This shaft joins the two arms of an angle finder, drives the angle sensor and carries the lock's pull. Heights are from the lower arm's underside, which must stay flush.

- **Lower arm**, 1.2 mm thick: an 8.1 mm square hole with corners rounded to 10.07 mm, countersunk below to 10.5 mm at 118°. The shaft must turn with it without play.
- **Upper arm**, 1.7 to 2.9 mm: turns freely, 10 mm bore.
- **Spring washers**, 10 mm bore: held down at 5.65 mm by a DIN 6799 clip of size 6, 0.7 mm thick, against up to 70 N.
- **Sensor hub**, 6.6 to 10.6 mm: 6.94 mm bore, pressed on, must not slip.
- **Housing, and the plate on it that the lock's knob bears on**, between 11.7 and 14.7 mm: 6.3 mm holes, which the shaft must clear.
- **Lock nut**, M6: 16.3 to 21.5 mm when locked, pulling with 480 N. It rises 0.5 mm to open.
- **Stop screw**, M3 x 5: its head seats at 22 mm.

Workshop use, 20,000 a year.

Every diameter shrinks toward the top, so the upper arm, washers, hub and nut go on from above and the shaft can be turned from bar. Brass C260 also lets the tail be riveted.

The milled square tail fills the lower arm's hole and is staked into the countersink. The square carries torque, and the flush head carries the pull: 480 N on about 23 mm² is some 21 MPa.

The 9.97 mm journal leaves 0.03 mm of play in the upper arm. It ends at 5.6 mm, where the clip's groove begins; the 7 mm step above holds the clip down. Above a plain land of 1.2 mm for the clip, that step is knurled for the hub's bore, from 7.55 to 10.85 mm.

The M6 thread starts at 15.7 mm, above a 4.6 mm relief, and ends at 22 mm, where the stop screw's head limits the nut's rise to 0.5 mm. The M3 tapping makes the thread the weakest section: about 10.8 mm² at the root, hence 44 MPa. Even soft-annealed C260 yields only at about 75 MPa.

CAD program (CadQuery, mm):

```python
"""Pivot shaft. As staked; with `tail`, the blank with a plain tail of that length."""

from math import radians, tan
import cadquery as cq

RULE_T = 1.2
PIVOT_D, PIVOT_PLAY = 10, 0.03
SQUARE_AF, TAIL_PLAY, STAKE_D, STAKE_ANGLE = 8, 0.1, 10.5, 118  # the shaft's square tail and its seat
RING_T = 0.5
SHIM_T = 1
WAVE_FREE = 1.23
WAVE_SQUEEZE = 0.48
CLIP_D = 6
CLIP_T = 0.7
CLIP_PLAY = 0.05
CLIP_LAND = 1.2
KNURL_D, KNURL_L = 7, 3.3  # seat of the rotor's hub
THREAD_D = 6
THREAD_SPARE = 0.6
RELIEF_D = 4.6
RELIEF_L = 1.6
LOCK_TRAVEL = 0.5  # half a turn back the knob meets its stop, clear of the plate
SHAFT_CHAMFER, THREAD_CHAMFER = 0.3, 0.6
STOP_D = 3
STOP_PITCH = 0.5
STOP_TAP_L, STOP_DRILL_L = 6, 7
PLATE_T = 1.5
UPPER_Z, WAVE_H = RULE_T + RING_T, WAVE_FREE - WAVE_SQUEEZE
BASE_Z = UPPER_Z + RULE_T  # the heights in the housing count from here
CLIP_Z = BASE_Z + 2 * SHIM_T + WAVE_H
DECK_H = 10.3
KNOB_LIFT = 0.4
NUT_H = 5.2
NUT_Z = 1.2
PLATE_Z = BASE_Z + DECK_H
KNOB_Z = PLATE_Z + PLATE_T + KNOB_LIFT
JOURNAL_TOP = CLIP_Z - CLIP_PLAY
KNURL_TOP, THREAD_Z, SHAFT_H = CLIP_Z + CLIP_T + CLIP_LAND + KNURL_L, KNOB_Z + NUT_Z - THREAD_SPARE, KNOB_Z + NUT_Z + NUT_H + LOCK_TRAVEL


def square_tail(length, play=0):
    square = cq.Workplane("XY").rect(SQUARE_AF + play, SQUARE_AF + play).extrude(length)
    return cq.Workplane("XY").circle((PIVOT_D - PIVOT_PLAY + play) / 2).extrude(length).intersect(square)


def stake_head():
    """What the shaft's tail fills when it is staked: the square hole and its countersink."""
    sink_h = (STAKE_D - SQUARE_AF) / 2 / tan(radians(STAKE_ANGLE / 2))
    return square_tail(RULE_T, TAIL_PLAY).union(cq.Workplane(obj=cq.Solid.makeCone(STAKE_D / 2, SQUARE_AF / 2, sink_h)))


def step(d, start, end, edge):
    return cq.Workplane("XY", origin=(0, 0, start)).circle(d / 2).extrude(end - start).faces(">Z").edges().chamfer(edge)


tail = None

shaft = (
    step(PIVOT_D - PIVOT_PLAY, RULE_T, JOURNAL_TOP, SHAFT_CHAMFER)
    .union(step(KNURL_D, JOURNAL_TOP, KNURL_TOP, SHAFT_CHAMFER))
    .union(step(THREAD_D, KNURL_TOP, SHAFT_H, THREAD_CHAMFER))
)

# the clip's groove and the thread's relief
for d, top, width in ((CLIP_D, CLIP_Z + CLIP_T, CLIP_T + CLIP_PLAY), (RELIEF_D, THREAD_Z, RELIEF_L)):
    shaft = shaft.cut(cq.Workplane("XY", origin=(0, 0, top - width)).circle(PIVOT_D).circle(d / 2).extrude(width))

shaft = shaft.faces(">Z").workplane(origin=(0, 0, SHAFT_H)).cboreHole(STOP_D - STOP_PITCH, STOP_D, STOP_TAP_L, STOP_DRILL_L)

if tail:
    shaft = shaft.union(square_tail(tail).translate((0, 0, RULE_T - tail)))
else:
    shaft = shaft.union(stake_head())

result = shaft
```
